This part ends the steel neck of a life-size posable doll, and the head's coupling screws into it.

- Datum: the square upper end of a stainless plate, 6 mm thick and 23 mm wide, centred on the neck's axis. The part stands on that end and is joined to it for good.
- From above it takes a bolt with an M16 × 1.5 thread, which reaches 12 mm below its shoulder. The shoulder is 18 mm across and needs a square seat.
- Other heads use the same thread, so it must bear being changed.
- Bending of up to 7 N m in any direction, when the neck is bent by the head; twist of 2 N m.
- It lies in a hole 50 mm across in the neck's soft flesh, indoors and dry.
- 200 a year.

The plate is stainless and the joint permanent, so the boss is 304 too, and is welded on. A stainless bolt can gall in it, so the thread needs wet thread lock of a removable grade at each change. It lubricates as the bolt goes in, and once set it helps to keep the 2 N m of twist from unscrewing the bolt, which a lubricant would not. It is a plain ring, turned from bar and tapped right through, so the tap has a free way out.

The outside is 24 mm. With 0.5 mm off each edge, the end face is 23 mm across, as wide as the plate. The plate spans the bore, so it meets the ring only on two lands of about 3.5 × 6 mm. Bending across the plate gives 7,000 / (2 × 3.5 × 6² / 6) = 167 MPa there, against a yield of 210, before the weld's own width is counted. A 20 mm ring would leave 1.5 mm lands and 389 MPa.

The height is 18 mm. The bolt uses the top 12, which keeps its thread 6 mm away from the weld.

CAD program (CadQuery, mm):

```python
"""Neck boss. It stands on the upper end of the neck's plate, at z = 0, and is tapped for the coupling bolt."""

import cadquery as cq

BOSS_D = 24
BOSS_H = 18
BOSS_EDGE = 0.5
NECK_THREAD = 16

result = (
    cq.Workplane("XY")
    .circle(BOSS_D / 2)
    .extrude(BOSS_H)
    .edges("%CIRCLE")
    .chamfer(BOSS_EDGE)
    .faces(">Z")
    .workplane()
    .hole(NECK_THREAD)
)
```
